- Two vapour ducts, 6 mm across, are drilled into a vacuum chamber's lid from its flat side face. Their outer ends must be shut for good.
- The lid is 6061 aluminium. Nothing may stand out from the side face.
- An upright 5 mm hole feeds each duct. Its axis lies 20 mm in from the face in one duct and 40 mm in the other, and must stay open.
- Inside: toxic precursor vapour or water vapour, at 0.013 mbar base pressure. Outside: room air.
- The lid runs at 150 °C and is cooled and heated again for cleaning.
- Air pushes inward with only 0.1 MPa × 28 mm² = 3 N.
- One design for both ducts; 40 a year.

A shut-off that is never opened again needs no thread or rubber seal, and either could let room air leak into the vapour after years at 150 °C. I use a plain pin welded in at the lid's face. It is 6061 like the lid, so both grow alike and the weld isn't strained at each heating.

The pin is turned to 5.95 mm. The 0.05 mm of play lets it slide in by hand, yet leaves hardly any gap for the weld to bridge.

Its length is 10 mm. The nearer feed hole's edge lies 20 - 2.5 = 17.5 mm from the face, so the pin stops 7.5 mm before it and suits both ducts.

Both ends have a 0.4 mm chamfer. The inner one leads the pin into the duct, and the outer one gives the weld a small groove at the face. The weld needs 4043 filler, as 6061 melted alone cracks. Its bead is dressed flush, so that nothing stands out from the face, and then leak-tested. As the ends are alike, the pin can't be put in the wrong way round.

The part in CadQuery (millimetres):

```python
"""Duct plug."""

import cadquery as cq

DUCT_D = 6


def make_pin(d, length):
    return (
        cq.Workplane("XY")
        .circle(d / 2)
        .extrude(length)
        .edges("%CIRCLE")
        .chamfer(0.4)
    )


result = make_pin(DUCT_D - 0.05, 10)
```
